We need the load-bearing top of a folding ironing board, 150,000 a year. Its underside is z = 0, with x toward the heel and y across.

A 3 mm pad lies on it. A 0.5 mm cloth cover is pulled over both and tucked under the edge, 20 mm deep overall. The cover's outside runs through these corners (x, ±y, radius): (432, 0, 900), (407, 180, 35), (270, 188, 1200), (−500, 188, 450), (−700, 134, 1000), (−830, 80, 45), (−846, 0, 200).

Underneath, it rests on rail flanges at y = ±72 to ±92, on a heel flange at x = 380 to 394 (y within ±139) and on three cross members, 38 mm wide and 12 mm deep, centred at x = −306, −112 and 130 and reaching y = ±183. Leg ends pass 9 mm below.

An iron or palm presses with 250 N. Steam must pass through, and neither cloth nor fingers may meet a sharp edge.

The deck has to be stiff, open to steam and smooth at the rim. One pan pressed from 0.5 mm DC01 sheet gives all three, and the volume pays for its tools.

The sheet turns down with a 4.5 mm outside radius, eight thicknesses inside, which draws easily. The skirt ends 15.5 mm below the underside in a curl of 3 mm radius, rolled through 270°. That hides the cut edge and stiffens the rim. It is rolled only after the frame is welded in, because it closes under the cross members' ends.

Steam leaves by 474 holes of 10 mm, in staggered rows at 24 mm pitch. They keep off the rails and cross members, where the welds go, and their centres stay 22 mm inside the outline, clear of the drawn edge.

The weak spot is the very edge away from the cross members. Midway between two of them, 250 N is estimated to bring the sheet to yield; ahead of the first, with none toward the nose, it may do worse. So may the edge behind the last: 231 mm lie bare between it and the heel flange, against 204 mm at most between two members, and the flange ends about 40 mm short of the side. All three places need a test.

The part in FreeCAD (millimetres):

```python
"""Deck. Drawn pan, underside on z = 0. The skirt's cut edge is curled in, away from cloth and fingers"""

import FreeCAD as App
import Part
from FreeCAD import Vector
from math import asin, cos, degrees, radians, sin, sqrt, tan


def sind(angle):
    return sin(radians(angle))


def cosd(angle):
    return cos(radians(angle))


HEIGHT, HALF_WIDTH = 880, 188
HALF_OUTLINE = [(432, 0, 900), (407, 180, 35), (270, HALF_WIDTH, 1200), (-500, HALF_WIDTH, 450), (-700, 134, 1000), (-830, 80, 45), (-846, 0, 200)]
OUTLINE = HALF_OUTLINE + [(x, -y, r) for x, y, r in HALF_OUTLINE[-2:0:-1]]
EDGE_DEPTH, SHOULDER_R = 20, 8
CLOTH, PAD_T = 0.5, 3
DECK_T, CURL_R, CURL_WRAP = 0.5, 3, 270
VENT_D, VENT_PITCH, VENT_MARGIN = 10, 24, 22
VENT_ROWS = (-156, -132, -108, -60, -36, -12, 12, 36, 60, 108, 132, 156)
DECK_Z = HEIGHT - CLOTH - PAD_T - DECK_T  # the deck's underside
DECK_R = SHOULDER_R - CLOTH - PAD_T  # outside, where the deck turns down into its skirt
RIM_DEPTH = EDGE_DEPTH - CLOTH - (HEIGHT - DECK_Z)
RAIL_TO = 380
CROSS_W = 38
REAR_CROSS_X = 130
AXLE_DROP = 27
AXLE_Z = DECK_Z - AXLE_DROP
TUBE_D = 25
PIVOT_Z = 524
FOOT_WALL, FOOT_R = 2, 6
SLIDE_L = 36
FOLDED_ANGLE, HIGHEST_ANGLE = 2.05, 45  # outer legs to the deck
CATCH_AHEAD = 16.5


class Pair:
    """A pair of legs: pivot to knee, splay angle, knee to the foot's sole."""

    def __init__(self, knee, splay, shin):
        lower = knee + (shin - FOOT_R) * cosd(splay)
        self.angle = 45
        for _ in range(3):  # the slope at which the foot's rounded edge meets the floor
            foot = FOOT_R + (TUBE_D / 2 + FOOT_WALL - FOOT_R) * sqrt(1 - (sind(self.angle) * cosd(splay)) ** 2)
            self.angle = degrees(asin((PIVOT_Z - foot) / lower))
        self.upper = (AXLE_Z - PIVOT_Z) / sind(self.angle)


OUTER = Pair(knee=452, splay=27, shin=337)
INNER = Pair(knee=540, splay=41, shin=305)
HINGE_X = OUTER.upper * cosd(OUTER.angle)


def slide_x(angle):
    """Where the sliding axle stands when the outer legs make this angle with the deck."""
    return HINGE_X - OUTER.upper * cosd(angle) - sqrt(INNER.upper**2 - (OUTER.upper * sind(angle)) ** 2)


FULCRUM_X = HINGE_X - OUTER.upper * cosd(FOLDED_ANGLE) + CATCH_AHEAD
CROSS_X = (slide_x(HIGHEST_ANGLE) + (SLIDE_L + CROSS_W) / 2, FULCRUM_X, REAR_CROSS_X)  # the first stops the slides, the second carries the lock


def outline(inset=0):
    """The top in plan, made smaller all round by inset."""
    corners = [Vector(x, y, 0) for x, y, _ in OUTLINE]
    arcs = []
    for i, corner in enumerate(corners):
        r = OUTLINE[i][2]
        back = (corners[i - 1] - corner).normalize()
        ahead = (corners[(i + 1) % len(corners)] - corner).normalize()
        inward = (back + ahead).normalize()
        half = back.getAngle(ahead) / 2
        centre = corner + inward * (r / sin(half))
        start, end = [centre + (corner + side * (r / tan(half)) - centre) * ((r - inset) / r) for side in (back, ahead)]
        arcs.append((start, centre - inward * (r - inset), end))
    edges = []
    for i, arc in enumerate(arcs):
        edges.append(Part.Arc(*arc).toShape())
        edges.append(Part.LineSegment(arc[2], arcs[(i + 1) % len(arcs)][0]).toShape())
    return Part.Wire(edges)


def vents():
    """Steam holes in staggered rows, clear of the rails, the cross members and the rim."""
    field = Part.Face(outline(VENT_MARGIN)).extrude(Vector(0, 0, DECK_T))
    first, last = RAIL_TO - VENT_PITCH // 2, HALF_OUTLINE[-1][0]
    spots = [(x - row % 2 * VENT_PITCH / 2, y) for row, y in enumerate(VENT_ROWS) for x in range(first, last, -VENT_PITCH)]
    return [(x, y) for x, y in spots if field.isInside(Vector(x, y, DECK_T / 2), 1e-6, True) and all(abs(x - cross) > (CROSS_W + VENT_D) / 2 for cross in CROSS_X)]


def shoulder(r, angle):
    """A point on the bend from the deck into its skirt."""
    return Vector(0, -HALF_WIDTH + CLOTH + DECK_R + r * cosd(angle), DECK_T - DECK_R + r * sind(angle))


def curl(r, angle):
    """A point on the curl, this far round from the skirt."""
    return Vector(0, -HALF_WIDTH + CLOTH + CURL_R - r * cosd(angle), CURL_R - RIM_DEPTH - r * sind(angle))


section = Part.Wire([
    Part.Arc(shoulder(DECK_R, 90), shoulder(DECK_R, 135), shoulder(DECK_R, 180)).toShape(),
    Part.LineSegment(shoulder(DECK_R, 180), curl(CURL_R, 0)).toShape(),
    Part.Arc(curl(CURL_R, 0), curl(CURL_R, CURL_WRAP / 2), curl(CURL_R, CURL_WRAP)).toShape(),
    Part.LineSegment(curl(CURL_R, CURL_WRAP), curl(CURL_R - DECK_T, CURL_WRAP)).toShape(),
    Part.Arc(curl(CURL_R - DECK_T, CURL_WRAP), curl(CURL_R - DECK_T, CURL_WRAP / 2), curl(CURL_R - DECK_T, 0)).toShape(),
    Part.LineSegment(curl(CURL_R - DECK_T, 0), shoulder(DECK_R - DECK_T, 180)).toShape(),
    Part.Arc(shoulder(DECK_R - DECK_T, 180), shoulder(DECK_R - DECK_T, 135), shoulder(DECK_R - DECK_T, 90)).toShape(),
    Part.LineSegment(shoulder(DECK_R - DECK_T, 90), shoulder(DECK_R, 90)).toShape(),
])
rim = outline().makePipeShell([section], True, False)

holes = [Part.makeCylinder(VENT_D / 2, DECK_T, Vector(x, y, 0)) for x, y in vents()]
plate = Part.Face(outline(CLOTH + DECK_R)).extrude(Vector(0, 0, DECK_T)).cut(holes)

result = rim.fuse(plate)
Part.show(result)
```
